This is the body of a small robot that floats on an air table; 12 are needed a year. Heights are from the table. A 0.5 mm membrane, 140 mm across, is bonded under its edge and must seal there. Three servo boards, 17 mm wide and 17.6 mm long, stand at 120 degrees and lean inward by 15 degrees, with their top edges 38.9 mm up and 25.4 mm from the centre. Their fixing holes lie 7.2 mm either side of the middle, 1.5 and 16.1 mm below that edge. Each board has a 5 × 6.5 mm driver chip, 0.9 mm high, on the middle of its back, and a 7.6 mm gear that turns 0.6 mm above its top edge. Twelve ring magnets, 6 × 2 mm, face outward every 30 degrees, 5.1 mm up. A 37 × 30 × 2.5 mm cell and its controller lie in the middle, open to view. Beside the cell a 9.5 × 4 mm slide switch stands 28.9 mm up, 16.5 mm from the centre. The cell's socket, 7.9 mm wide, 6 mm deep and 4.5 mm high, lies in one window, 29.5 mm up, with its back 26 mm out and its middle 3 mm to one side. Under each window's edge a servo socket, 4.5 mm wide, 3.5 mm deep and 6 mm high, is glued on with its back 26 mm out and its middle 24.6 mm up. Below them a 70 mm dish, hung on wires from the servos, rises level until its lip reaches 15.4 mm, and tilts by up to 10 degrees. A hand may press on one servo's mounting with 30 N, and the whole robot may weigh only 75 g.

Twelve a year, with undercuts everywhere, point to one filament print in ABS. It stands rim down, and the sealing face is lapped flat afterwards.

A dome with a 1.7 mm shell joins an 8.5 mm wide rim to the three servo mountings. Large windows between the arms save mass and show the works. Each mounting is a 2.8 mm thick upright with a 1 mm ledge under the board, so the ledge takes the wire's pull and not the ties. The hatch in front is 18.4 mm wide, so the 17 mm board goes straight in. A 3 mm rib on each side of it stiffens the arm against the hand's load.

The cell lies in a recess over a hollow bowl with 0.9 mm walls. The bowl's hub ends 15.8 mm up, above the dish. A 29 × 22 mm opening under the cell lets the print's supports out. Magnet pockets are 6.2 mm across, and each magnet stops on the drill's cone.

CAD program (build123d, mm):

```python
"""Frame."""

import math
from build123d import *

ARMS = {"A": 240, "B": 0, "C": 120}  # direction of each arm
WINDOW_TURN = 60  # a window lies midway between two arms
SKIN = 0.5  # silicone of Shore A 10, about 0.3 MPa
RIM_R, RIM_W, RIM_TOP, RIM_ROUND = 70, 8.5, 4, 3.2
DOME_H, WALL, EDGE_ROUND = 32, 1.7, 1.8
COVE, BOSS_COVE = 1, 0.8  # inside the arms, where the shell meets the rim and the bosses
ARCH = [(0, 29.6), (14, 29), (25, 26.5), (33, 23), (39.3, 18), (43.4, 13), (44.7, 8.7), (44.1, 6.1), (42.4, 4.5), (40, RIM_TOP)]  # window edge: half width, height
HATCH_X, HATCH_W, HATCH_ROUND, HATCH_ROOT = 37.8, 18.4, 5, 2  # the servo's opening in each arm; wide enough for its ears to go straight in
RIB_W, RIB_FROM, RIB_TO = 3, (20, 27.4), (48, 21.6)  # a rib under the shell on each side of a hatch: x and z of its lower edge
WELL_R, WELL_FLAT = 24.5, 20  # the recess in which the electronics lie
WELL_Z, FLOOR_T = 27.7, 1  # its floor, which carries the cell
CELL_LEDGE, OPENING_ROUND = 4, 4  # the floor is open under the cell but for this ledge, so that pliers draw the print's supports out of the hollow belly
BELLY_R, BELLY_H, BELLY_Z, BELLY_WALL = 28, 12.5, 29.5, 0.9
HUB_D, HUB_Z, HUB_LEAN, HUB_ROUND, HUB_BLEND = 11, 15.8, 35, 1, 2.5  # the hub flares from its flat end into the bowl
CREASE_R, CREASE_Z, CREASE_L, CREASE_W = 27, 24.4, 4, 15.6  # the crease between the bowl and each upright is filled to this height
UPRIGHT_T, UPRIGHT_W, UPRIGHT_TOP, UPRIGHT_L, UPRIGHT_BLEND = 2.8, 18, 0.4, 19, 4.5
LEDGE_T, LEDGE_W = 1, 12  # the servo's board stands on this ledge, which takes the link's pull
RELIEF_R, RELIEF_H = 4.8, 0.8  # notch in the upright's top: the gear runs 1 clear of it
CHIP_ROOM = (1.2, 8, 10)  # recess for the servo's driver
TIE_HOLE_D = 1.5  # no drill reaches the lower eyes, so they are printed wide
MAGNETS = 12
MAGNET_D = 6
BALL_D, BALL_FOOT, BALL_BLEND, BALL_R, BALL_Z = 9, 8, 1, 65.8, 5.1
POCKET_D, POCKET_R, POCKET_SEAT, DRILL_POINT = 6.2, 68.05, 0.5, 118  # the magnet stops on the drill's cone
POCKET_LEAD = 0.35  # a lead-in of 45 degrees, which leaves the boss a blunt lip
MAGNET_TURN = 180 / MAGNETS
SERVO_LEAN = 15
SERVO = Pos(25.4, 0, 38.9) * Rot(0, -SERVO_LEAN, 0)
CARD_L = 17.6
EYE_D, EYE_Y, EYE_TOP, EYE_LOW = 1.1, 7.2, -1.5, -16.1
MODULE = 0.2
GEAR_TEETH = 36
PINION_TEETH = 8
AXIS_X, AXIS_Y = 3.3, MODULE * (GEAR_TEETH + PINION_TEETH) / 4  # screw at +y, motor at -y
CELL, CELL_ROUND, CELL_PLAY = (37, 30, 2.5), 2.5, 0.5  # a 253035 pouch with its protection board on the lead end
CELL_PLAN = Rot(0, 0, WINDOW_TURN - 90) * Pos(0, -3.5, WELL_Z)  # square to upright A; the well's wall holds its four corners
SWITCH, SWITCH_SIZE = Pos(12.3, 11, 28.9) * Rot(0, 0, -10), (9.5, 4, 6.4)  # on a plinth of the well's floor
SEAT_R = 26
CELL_SOCKET_SIZE = (4.5, 6, 7.9)
REAR = Rot(0, 0, WINDOW_TURN)
CRADLE, CRADLE_L, CRADLE_T, CRADLE_H = (26, 3, 29.5), 3, 1.2, 2.5  # the middle of the socket's lower rear edge, in the rear window's axes
UP = (Align.CENTER, Align.CENTER, Align.MIN)
DOWN = (Align.CENTER, Align.CENTER, Align.MAX)


def on_dome(edge):
    return all(abs(math.hypot(math.hypot(p.X, p.Y) / RIM_R, (p.Z - SKIN) / DOME_H) - 1) < 1e-3 for p in (edge @ 0, edge @ 0.5, edge @ 1))


def window_section(depth):
    """The window's edge, carried in or out onto a slanted plane, up to 15 degrees nearer level than square to the dome."""
    plane = Plane(origin=Vector(1, 0, 1).normalized() * depth, x_dir=(0, 1, 0), z_dir=(1, 0, 1))
    points = []
    for y, z in ARCH:
        edge = Vector(math.sqrt(RIM_R**2 * (1 - ((z - SKIN) / DOME_H) ** 2) - y**2), y, z)
        out = Vector(edge.X / RIM_R**2, y / RIM_R**2, 0.8 * (z - RIM_TOP) / DOME_H**2)
        flat = plane.to_local_coords(edge + out * ((plane.origin - edge).dot(plane.z_dir) / out.dot(plane.z_dir)))
        points.append((flat.X, flat.Y))
    with BuildSketch(plane) as section:
        with BuildLine():
            Spline(points, tangents=[(1, 0), (-1, 0)])
            mirror(about=Plane.YZ)
            Line(points[-1], (-points[-1][0], points[-1][1]))
        make_face()
    return section.sketch


def quarter_ellipse(radius, height, z):
    """Half the section of a dome that stands at z, or of a bowl if the height is negative."""
    with BuildSketch() as section:
        with Locations((0, z)):
            Ellipse(radius, abs(height))
            Rectangle(radius, abs(height), align=(Align.MIN, Align.MIN if height > 0 else Align.MAX), mode=Mode.INTERSECT)
    return section.sketch


def well_outline():
    with BuildSketch() as outline:
        Circle(WELL_R)
        with PolarLocations(WELL_FLAT, len(ARMS)):
            Rectangle(WELL_R, 2 * WELL_R, align=(Align.MIN, Align.CENTER), mode=Mode.SUBTRACT)
        fillet(outline.vertices(), 8)
    return outline.sketch


section = Plane.XZ.rotated((0, 0, WINDOW_TURN))
with BuildPart() as upright:
    with BuildSketch(Plane(SERVO).offset(UPRIGHT_TOP)):
        RectangleRounded(UPRIGHT_T, UPRIGHT_W, 1, align=(Align.MAX, Align.CENTER))
    extrude(amount=-UPRIGHT_L)
with BuildPart() as window:
    loft([window_section(36), window_section(56)], ruled=True)
with BuildPart() as hatch:
    with BuildSketch(Plane.XY.offset(DOME_H / 2)):
        with Locations((HATCH_X, 0)):
            RectangleRounded(HATCH_X, HATCH_W, HATCH_ROUND, align=(Align.MAX, Align.CENTER))
    extrude(amount=DOME_H)
    split(bisect_by=Plane(SERVO * Rot(0, 90, 0)))
    fillet(hatch.faces().sort_by(Axis.X)[0].edges().filter_by(Axis.Y, reverse=True), HATCH_ROOT)
with BuildPart() as ribs:
    with BuildSketch(Plane.XZ):
        Polygon(RIB_FROM, RIB_TO, (RIB_TO[0], DOME_H), (RIB_FROM[0], DOME_H), align=None)
    extrude(amount=HATCH_W / 2 + RIB_W, both=True)
    Box(2 * RIM_R, HATCH_W - 2 * HATCH_ROOT, 3 * DOME_H, mode=Mode.SUBTRACT)
with BuildPart() as hollow:  # under the shell, but for the rim and the ribs
    with BuildSketch(section) as room:
        add(quarter_ellipse(RIM_R - WALL, DOME_H - WALL, SKIN))
        with Locations((RIM_R, RIM_TOP + 0.2)):
            RectangleRounded(2 * RIM_W, 2 * RIM_TOP, RIM_ROUND, align=(Align.CENTER, Align.MAX), mode=Mode.SUBTRACT)
        fillet(room.vertices().sort_by(Axis.X)[-1], COVE)
    revolve()
    with PolarLocations(0, len(ARMS)):
        add(ribs.part, mode=Mode.SUBTRACT)
with BuildPart() as ledge:
    with Locations(SERVO * Pos(0, 0, -CARD_L)):
        Box(2 * LEDGE_T, LEDGE_W, UPRIGHT_L - UPRIGHT_TOP - CARD_L, align=DOWN)
with BuildPart() as eyes:
    with Locations(SERVO):
        for z, d in ((EYE_TOP, EYE_D), (EYE_LOW, TIE_HOLE_D)):
            with Locations([(0, y, z) for y in (-EYE_Y, EYE_Y)]):
                Cylinder(d / 2, 3 * UPRIGHT_T, rotation=(0, 90, 0))
with BuildPart() as ball:
    with BuildSketch(Plane(origin=(BALL_R, 0, 0), x_dir=(1, 0, 0), z_dir=(0, -1, 0))):
        with BuildLine():
            crown = CenterArc((0, BALL_Z), BALL_D / 2, 90, -90)
            skirt = TangentArc(crown @ 1, (BALL_FOOT / 2, 2 * SKIN), tangent=(0, -1))
            Polyline(skirt @ 1, (0, 2 * SKIN), crown @ 0)
        make_face()
    revolve(axis=Axis((BALL_R, 0, 0), (0, 0, 1)))
with BuildPart() as pocket:
    with BuildSketch(Plane(origin=(POCKET_R, 0, BALL_Z))):
        Polygon((-POCKET_D / 2 / math.tan(math.radians(DRILL_POINT / 2)), 0), (0, POCKET_D / 2), (POCKET_SEAT, POCKET_D / 2),
                (POCKET_SEAT + POCKET_LEAD, POCKET_D / 2 + POCKET_LEAD), (MAGNET_D, POCKET_D / 2 + POCKET_LEAD), (MAGNET_D, 0), align=None)
    revolve(axis=Axis((0, 0, BALL_Z), (1, 0, 0)))
with BuildPart() as flat:  # for a servo socket; it runs out at 45 degrees under the window's edge
    with BuildSketch(Plane.XZ):
        Polygon((SEAT_R, 0), (SEAT_R + BELLY_H, 0), (SEAT_R + BELLY_H, WELL_Z + BELLY_H), (SEAT_R, WELL_Z), align=None)
    extrude(amount=BELLY_R, both=True)
with BuildPart() as belly:  # one smooth bowl with its hub
    with BuildSketch(section) as bowl:
        add(quarter_ellipse(BELLY_R, -BELLY_H, BELLY_Z))
        flare = (BELLY_Z - HUB_Z) * math.tan(math.radians(HUB_LEAN))
        Polygon((0, HUB_Z), (HUB_D / 2, HUB_Z), (HUB_D / 2 + flare, BELLY_Z), (0, BELLY_Z), align=None)
        tip, root = bowl.vertices().filter_by(lambda v: 1 < v.X < HUB_D).sort_by(Axis.Y)
        fillet(root, HUB_BLEND)
        fillet(bowl.vertices().sort_by_distance(tip)[0], HUB_ROUND)
    revolve()
    with PolarLocations(0, len(ARMS), WINDOW_TURN):
        add(flat.part, mode=Mode.SUBTRACT)
    with PolarLocations(CREASE_R, len(ARMS)), Locations((0, 0, CREASE_Z)):
        Box(CREASE_L, CREASE_W, WELL_Z - CREASE_Z, align=(Align.MAX, Align.CENTER, Align.MIN))
with BuildPart() as well:  # the belly's hollow, the opening in the floor, and the recess above it
    Cylinder(SEAT_R - BELLY_WALL, WELL_Z - FLOOR_T, align=UP)
    with BuildSketch(section):
        add(quarter_ellipse(BELLY_R - BELLY_WALL, BELLY_WALL - BELLY_H, BELLY_Z))
    revolve(mode=Mode.INTERSECT)
    with BuildSketch(Plane(CELL_PLAN)):
        RectangleRounded(CELL[0] - 2 * CELL_LEDGE, CELL[1] - 2 * CELL_LEDGE, OPENING_ROUND)
    extrude(amount=-FLOOR_T)
    with BuildSketch(Plane.XY.offset(WELL_Z)):
        add(well_outline())
        with Locations(Pos(0, 0, -WELL_Z) * CELL_PLAN):
            RectangleRounded(CELL[0] + 2 * CELL_PLAY, CELL[1] + 2 * CELL_PLAY, CELL_ROUND + CELL_PLAY)
    extrude(amount=BELLY_H)
cradle, cradle_w = REAR * Pos(CRADLE), CELL_SOCKET_SIZE[2] + 0.2

with BuildPart() as frame:
    with BuildSketch(section):
        add(quarter_ellipse(RIM_R, DOME_H, SKIN))
    revolve()
    with PolarLocations(0, len(ARMS)):
        add(upright.part)
    fillet(frame.edges(Select.NEW).filter_by(on_dome), UPRIGHT_BLEND)
    with PolarLocations(0, len(ARMS), WINDOW_TURN):
        add(window.part, mode=Mode.SUBTRACT)
    fillet(frame.edges(Select.NEW).filter_by(on_dome), EDGE_ROUND)
    add(hollow.part, mode=Mode.SUBTRACT)
    add(belly.part)
    with PolarLocations(0, len(ARMS)):
        add(upright.part)
        add(hatch.part, mode=Mode.SUBTRACT)
        add(ledge.part)
        add(eyes.part, mode=Mode.SUBTRACT)
        with Locations(SERVO * Pos(0, 0, -CARD_L / 2)):
            Box(2 * CHIP_ROOM[0], *CHIP_ROOM[1:], mode=Mode.SUBTRACT)
        with Locations(SERVO * Pos(AXIS_X, AXIS_Y, UPRIGHT_TOP)):
            Cylinder(RELIEF_R, 2 * RELIEF_H, mode=Mode.SUBTRACT)
    add(well.part, mode=Mode.SUBTRACT)
    with Locations(SWITCH):  # the switch's plinth
        Box(*SWITCH_SIZE[:2], SWITCH.position.Z - WELL_Z, align=DOWN)
    with Locations(cradle * Pos(-CRADLE_T, 0, CRADLE_H)):  # the cell socket's cradle: two cheeks, and a low shoulder behind
        Box(CRADLE_L + CRADLE_T, cradle_w + 2 * CRADLE_T, CRADLE_H + CRADLE_T, align=(Align.MIN, Align.CENTER, Align.MAX))
        Box(2 * CRADLE_L, cradle_w, CRADLE_H / 2, align=DOWN, mode=Mode.SUBTRACT)
    with Locations(cradle):
        Box(CELL_SOCKET_SIZE[1], cradle_w, CELL_SOCKET_SIZE[0], align=(Align.MIN, Align.CENTER, Align.MIN), mode=Mode.SUBTRACT)
    with PolarLocations(0, len(ARMS), WINDOW_TURN), PolarLocations(0, 2, -MAGNET_TURN, 4 * MAGNET_TURN):  # two bosses in each window
        add(ball.part)
    fillet(frame.edges(Select.NEW), BALL_BLEND)
    with PolarLocations(0, len(ARMS)), PolarLocations(0, 2, -MAGNET_TURN, 4 * MAGNET_TURN):  # and two at the foot of each arm
        add(ball.part)
    fillet(frame.edges(Select.NEW).filter_by(on_dome, reverse=True), BOSS_COVE)
    with PolarLocations(0, MAGNETS, MAGNET_TURN):
        add(pocket.part, mode=Mode.SUBTRACT)

result = frame.part
```
